Each of a robot's two upper eyelids swings on a small shaft, driven by a belt; two a year. Distances are from the outer face of the plate that holds the main bearing. Going inward, that bearing (3 mm bore, inner ring 4.3 mm outside) takes the first 3 mm, a pulley with a 3 mm D bore lies between 3 and 9.1 mm, and a second bearing of 2 mm bore lies between 9.4 and 10.9 mm, where the other lid's shaft comes to meet it. Going outward, an aluminium lid carrier with a 2.97 mm bore, 11 mm deep, must stay 0.5 mm clear of the plate. The belt pulls 30 N and turns the shaft with 0.15 N m at peak.

At 3 mm diameter the peak torque gives 16 x 150 / (π x 27) = 28 MPa of shear, and the belt's pull between the bearings about 23 MPa of bending, both a little more at the flat. Stainless steel 303 has ample reserve, and turns cleanly at this size.

A collar 0.5 mm thick sets the carrier's gap and bears on the main bearing. Its 4.2 mm diameter stays within the 4.3 mm inner ring, so it can't rub on the seal or the outer ring.

The 3 mm part goes 8.5 mm beyond the collar, for the carrier's press fit. On the other side a flat 0.3 mm deep is ground where the pulley sits, and stops at the bearing, which keeps a full round seat. The 2 mm tip is 1.4 mm long, 0.1 mm less than its bearing, so the two shafts can't touch.

CAD program (build123d, mm):

```python
"""Lid shaft. Origin on the collar that bears on the bearing."""

from build123d import *

INNER_PLATE_X = (7, 11)
MIDDLE_PLATE_HALF = 1.6
CARRIER_X = (11.5, 22.5)
BEARINGS = {682: (2, 5, 1.5, 2.9), 683: (3, 7, 3, 4.3), 684: (4, 9, 4, 5.6), 686: (6, 13, 5, 8.2), 688: (8, 16, 5, 10.6), 6002: (15, 32, 9, 20.4), 6801: (12, 21, 5, 14.6), 6808: (40, 52, 7, 44)}  # bore, outside, width, inner ring
ADD = Mode.ADD
CUT = Mode.SUBTRACT


def both(half):
    return (-half, half)


def middle(span):
    return (span[0] + span[1]) / 2


def outline(*corners):
    """A polygon; a third number rounds that corner."""
    with BuildSketch() as sketch:
        Polygon(*[c[:2] for c in (corners if sum(a[0] * b[1] - b[0] * a[1] for a, b in zip(corners, corners[1:] + corners[:1])) > 0 else corners[::-1])], align=None)
        for u, v, radius in (c for c in corners if len(c) == 3):
            fillet(sketch.vertices().sort_by_distance((u, v, 0))[0], radius)
    return sketch.sketch


def block(x, y, z, mode=ADD):
    with Locations((middle(x), middle(y), middle(z))):
        Box(abs(x[1] - x[0]), abs(y[1] - y[0]), abs(z[1] - z[0]), mode=mode)


def half_section(corners):
    """Corners (radius, z) of a turned piece; a third number chamfers that corner."""
    points = []
    for before, corner, after in zip(corners[-1:] + corners[:-1], corners, corners[1:] + corners[:1]):
        here = Vector(*corner[:2])
        points += [here + (Vector(*near[:2]) - here).normalized() * corner[2] for near in (before, after)] if len(corner) == 3 else [here]
    return Plane.XZ * outline(*[(p.X, p.Y) for p in points])


def turned(*corners, place=Location(), mode=ADD):
    revolve(place * half_section(corners), Axis(place), mode=mode)


def flat(d, span):
    """Cuts the flat that drives a hub, a tenth of the shaft's diameter deep, on its +x side."""
    block((0.4 * d, d), both(d), span, CUT)


collar, step, tip = CARRIER_X[0] - INNER_PLATE_X[1], MIDDLE_PLATE_HALF - INNER_PLATE_X[1], BEARINGS[682][0] / 2
with BuildPart() as shaft:
    turned((0, step - 1.4), (tip, step - 1.4, 0.2), (tip, step), (1.5, step), (1.5, 0), (2.1, 0), (2.1, collar), (1.5, collar), (1.5, 9, 0.3), (0, 9))
    flat(3, (step, -BEARINGS[683][2]))

result = shaft.part
```
